This plate joins everything in the welded chassis of an indoor transport robot. We build 400 a year. Origin at the robot's centre, x right, y forward, in mm.

- Casters below and load posts above meet at (±203, ±305), with up to 650 N each.
- Walls 2 thick stand at x = ±203 and y = ±305. A channel 190 wide hangs below.
- Suspension arms swing between lugs 4 thick and 42 apart, centred on (±198, 174). Their springs and stops push up at (±198, −135) with up to 550 N.
- A battery pack, 178 × 260, drops through at y = −153. Leave the same room at y = 153 for a second one.
- Scanner windows of radius 46 hang just above it at (235, −390) and (−235, 390), and need a guard below.
- Cameras stand ahead of y = 318, within 105 of the centre line. Between them, a charging block 30 wide has its back at y = 361, with 14 mm terminals, and takes the dock's push.
- Skirts, scanner brackets, a corner guard, battery straps, a shelf over the front opening, a converter and a DIN rail are screwed to it. A battery switch, a service panel and eight cable grommets sit in it, and the rear cables pass through at (0, −340). The program has their places.

So many neighbours meet at one level that a single flat sheet can hold all their positions. I laser-cut it from 4 mm S235, which welds well, with a body of 460 × 770 mm.

Each caster presses the plate against the post above it, so the payload passes straight through. The 17.2 mm holes there only locate the posts. Openings of 182 × 264 mm leave 2 mm round a battery.

The walls' tabs stand in slots 20.2 × 4.2 mm. As the walls are only 2 mm thick, the slots are set 1 mm to one side and the other by turns, so that each guides one face of the sheet. The lugs get slots that fit their full thickness.

Two round ears of 50 mm radius cover the scanner windows from below. A notch 218 mm wide clears the cameras. In its middle a tongue 34 mm wide runs out to y = 361 and backs the charging block, and a slot 20 mm wide in its end passes the upper terminal.

The part in FreeCAD (millimetres):

```python
"""Main plate."""

import FreeCAD as App
import Part
from FreeCAD import Vector

SIDES = (1, -1)  # right, left
CORNERS = ((1, 1), (-1, 1), (1, -1), (-1, -1))  # front right, front left, rear right, rear left
CLEAR = {3: 3.4, 4: 4.5, 5: 5.5, 8: 9, 10: 11, 12: 12.5}  # clearance holes by thread
SHEET, PLATE = 2, 4  # the two usual thicknesses; bends have an inside radius of one thickness
AXLE_Y = -36
POST_X, POST_Y = 203, 305  # casters, load posts and deck threads share these axes
SCANNER_X, SCANNER_Y = 235, 390
SKIRT_X = 231
SKIRT_Y = 386
GUARD_SCREWS = ((214, 348), (194, 368))
CLIP_SCREW = 8
SIDE_CLIP_Y, END_CLIP_X = 230, 134
STAY_Y = 85
STAY_PITCH = 56
BLOCK_W = 30
BLOCK_L = 40
BLOCK_Y = 401
CONTACT_FLANGE_D = 14
PLATE_W, PLATE_L, EAR_R = 460, 770, 50
TUB_W = 190
BAY_W, BAY_L, BAY_Y = 182, 264, 153
POST_SPIGOT_D = 17
TAB_L = 20
TAB_PLAY = 0.2
SIDE_TABS = (-230, 0, 230)
CROSS_TABS = (-150, 0, 150)
TUB_TABS = (-301, 0, 301)
MOTOR_GROMMET, ENCODER_GROMMET, SPEED_GROMMET, BRAKE_GROMMET = (114, 194), (140, 212), (114, 228), (114, 164)
GROMMET_HOLE = 22  # the plugs pass these holes
FRONT_NOTCH_Y, REAR_WAY = 318, (0, -340, 90, 36)
SWITCH_AT = (-142, -334)
SERVICE_AT = (-203, -357)
SWITCH_THREAD = 22
ARM_X = 198
ARM_L = 210
PIVOT_Y = AXLE_Y + ARM_L
LUG_GAP = 42
LUG_TAB = 24
SPRING_Y = -135
ROD_SPIGOT_D = 12
FOOT_SCREWS, FOOT_DOWELS = ((-75, 3), (-75, -28), (-115, -28)), ((-94, 4), (-94, -29))
DOWEL_HOLE = 4.1
STRAP_X, STRAP_PITCH = 45, 284
SHELF_Y = 152
SHELF_PITCH = (170, 284)
DIN_X = -147
DIN_SCREWS = (-290, -87, 160)
CONVERTER_AT = (148, -185)
CONVERTER_L, CONVERTER_W = 160, 98
EAR = 7  # from a case's end to the screws in its flange


def at(x, y, angle=0):
    """A place in the plate's plane, turned about z."""
    return App.Placement(Vector(x, y, 0), App.Rotation(Vector(0, 0, 1), angle))


def spot(place, x=0, y=0):
    """A point of a placed piece, in the robot's frame."""
    point = place.multVec(Vector(x, y, 0))
    return point.x, point.y


def grid(pitch, y=0):
    return [(sx * pitch[0] / 2, y + sy * pitch[1] / 2) for sx, sy in CORNERS]


TURNS = (at(0, 0), at(0, 0, 180))  # covers and scanners repeat after half a turn
CLIPS = ([turn * at(SKIRT_X, s * SIDE_CLIP_Y) for turn in TURNS for s in SIDES]
         + [turn * at(s * END_CLIP_X, -SKIRT_Y, -90) for turn in TURNS for s in SIDES])
STAYS = [at(0, STAY_Y) * turn * at(SKIRT_X, 0) for turn in TURNS]
SKIRT_SCREWS = ([spot(clip, -CLIP_SCREW) for clip in CLIPS]  # from below, so that each skirt comes off by itself
                + [spot(stay, -CLIP_SCREW, s * STAY_PITCH / 2) for stay in STAYS for s in SIDES])
SCANNERS = [turn * at(SCANNER_X, -SCANNER_Y, -45) for turn in TURNS]  # rear right, front left
SCANNER_FOOT_SCREWS, SCANNER_DOWELS = ([spot(scanner, x, y) for scanner in SCANNERS for x, y in places]
                                       for places in (FOOT_SCREWS, FOOT_DOWELS))
CASE_SCREWS = [spot(at(*CONVERTER_AT, 90), x, y) for x, y in grid((CONVERTER_L + 2 * EAR, CONVERTER_W - 20))]
STRAP_SCREWS = grid((2 * STRAP_X, STRAP_PITCH), -BAY_Y)


def plate_holes():
    """The main plate's round holes by diameter; those of 4 and 5 are tapped."""
    return {POST_SPIGOT_D + TAB_PLAY: grid((2 * POST_X, 2 * POST_Y)), ROD_SPIGOT_D + TAB_PLAY: [(s * ARM_X, SPRING_Y) for s in SIDES], SWITCH_THREAD + 0.4: [SWITCH_AT],
            GROMMET_HOLE: [(s * x, y) for x, y in (MOTOR_GROMMET, ENCODER_GROMMET, SPEED_GROMMET, BRAKE_GROMMET) for s in SIDES],
            4.2: GUARD_SCREWS, CLEAR[4] + 0.3: SKIRT_SCREWS, DOWEL_HOLE: SCANNER_DOWELS, 5: SCANNER_FOOT_SCREWS,
            4: CASE_SCREWS + grid(SHELF_PITCH, SHELF_Y) + STRAP_SCREWS + [(DIN_X, y) for y in DIN_SCREWS]}


def plate_slots():
    """The slots are as wide as the plate is thick, so they stand aside by turns, and each guides one face of a thin sheet's tab."""
    aside = (PLATE - SHEET) / 2
    return ([at(s * (POST_X + (-1) ** k * aside), y, 90) for s in SIDES for k, y in enumerate(SIDE_TABS)]
            + [at(x, s * (POST_Y + (-1) ** k * aside)) for s in SIDES for k, x in enumerate(CROSS_TABS)]
            + [at(s * ((TUB_W - SHEET) / 2 + aside), y, 90) for s in SIDES for y in TUB_TABS]
            + [at(*SERVICE_AT, -45) * at(0, PLATE / 2)])


def block(width, length, place):
    """A block as thick as the plate, centred on its place."""
    box = Part.makeBox(width, length, PLATE, Vector(-width / 2, -length / 2, 0))
    return box.transformed(place.toMatrix())


def rounded_block(width, length, radius, place):
    """A block with rounded upright edges."""
    box = block(width, length, place)
    upright = [e for e in box.Edges if abs(e.CenterOfMass.z - PLATE / 2) < 0.001]
    return box.makeFillet(radius, upright)


def long_hole(x, y, length, width):
    """A slot along x with round ends, by its overall length."""
    r = width / 2
    h = length / 2 - r
    outline = Part.Wire([
        Part.LineSegment(Vector(x - h, y - r, 0), Vector(x + h, y - r, 0)).toShape(),
        Part.Arc(Vector(x + h, y - r, 0), Vector(x + h + r, y, 0), Vector(x + h, y + r, 0)).toShape(),
        Part.LineSegment(Vector(x + h, y + r, 0), Vector(x - h, y + r, 0)).toShape(),
        Part.Arc(Vector(x - h, y + r, 0), Vector(x - h - r, y, 0), Vector(x - h, y - r, 0)).toShape(),
    ])
    return Part.Face(outline).extrude(Vector(0, 0, PLATE))


plate = rounded_block(PLATE_W, PLATE_L, 20, at(0, 0))

# ears that guard the scanners from below; their seams lie inside the plate
ears = [Part.makeCylinder(EAR_R, PLATE).transformed((turn * at(SCANNER_X, -SCANNER_Y, 135)).toMatrix()) for turn in TURNS]
plate = plate.multiFuse(ears).removeSplitter()

# room for the cameras and their cables
plate = plate.cut(rounded_block(BAY_W + 36, PLATE_L - 2 * FRONT_NOTCH_Y, 8, at(0, PLATE_L / 2)))

# a forked tongue takes the dock's push off the contact block
tongue_end = BLOCK_Y - BLOCK_L
tongue = block(BLOCK_W + 4, tongue_end - FRONT_NOTCH_Y, at(0, (tongue_end + FRONT_NOTCH_Y) / 2))
plate = plate.fuse(tongue).removeSplitter()

cuts = [rounded_block(CONTACT_FLANGE_D + 6, 32, 4, at(0, tongue_end))]
cuts += [rounded_block(BAY_W, BAY_L, 6, at(0, s * BAY_Y)) for s in SIDES]
cuts.append(long_hole(*REAR_WAY))
cuts += [block(PLATE + TAB_PLAY, LUG_TAB + TAB_PLAY, at(s * ARM_X + k * (LUG_GAP + PLATE) / 2, PIVOT_Y)) for s, k in CORNERS]
cuts += [block(TAB_L + TAB_PLAY, PLATE + TAB_PLAY, place) for place in plate_slots()]
for diameter, places in plate_holes().items():
    cuts += [Part.makeCylinder(diameter / 2, PLATE, Vector(x, y, 0)) for x, y in places]

result = plate.cut(cuts)
Part.show(result)
```
